The tilting camera of a small drone is driven on one side. On the other it needs a pivot, and the camera's cable has to leave through that pivot so that it only twists.

Distances run inward from the bearing's outer face.
- Bearing: 4 x 7 x 2 mm, from 0 to 2 mm, fixed in the yoke. Its inner ring is 4.84 mm across.
- Camera housing: a 4.1 mm bore, from 2.65 to 4.5 mm, in which the pivot is bonded. It goes in from outside, after the bearing.
- Cable: 0.8 mm thick. Its plug is 5.4 x 2.2 x 0.8 mm and must pass end first, with the cable folded along its back. A slit liner, cut to suit the bore, follows.
- A wall stands 2.9 mm outside the bearing, and the cable turns in that space.
- Motion: 120 degrees each way, under a 10 g camera.
- Quantity: 1,000,000 a year.

The plug sets the bore. With the cable on its back it measures 2.2 x 1.6 mm, or 2.7 mm across the corners, so it passes a 3 mm hole. The bearing sets the outside at 3.98 mm, a slip fit. What remains is a wall of 0.49 mm, ample for a 10 g camera.

So thin a tube has to be cut cleanly and cheaply. I turn, drill and part it from free-cutting brass in one chucking, then tumble it to take the burrs off.

The shank is 4.5 mm long and ends flush with the housing's inner face, which gives the glue 1.65 mm of the bore's 1.85 mm; the chamfer takes the rest. A head 4.8 mm across and 0.5 mm thick stops it on the inner ring without touching the outer one, and leaves 2.4 mm for the cable's turn. A 0.2 mm chamfer leads it through the bearing.

CAD program (CadQuery, mm):

```python
"""Idler pivot. The hollow idler pin that the camera's cable runs through.

z = 0 is the shank's inner end; the bearing's outer face is at z = 4.5, and inward is -z.
"""

import cadquery as cq

PIVOT_D = 4
PIVOT_BORE = 3
PIVOT_SHANK = 4.5
JOURNAL_R = PIVOT_D / 2 - 0.01  # a slip fit in the bearing
PIVOT_PROFILE = [(PIVOT_BORE / 2, 0), (JOURNAL_R - 0.2, 0), (JOURNAL_R, 0.2), (JOURNAL_R, PIVOT_SHANK),
                 (2.4, PIVOT_SHANK), (2.4, PIVOT_SHANK + 0.5), (PIVOT_BORE / 2, PIVOT_SHANK + 0.5)]

result = cq.Workplane("XZ").polyline(PIVOT_PROFILE).close().revolve(360, (0, 0, 0), (0, 1, 0))
```
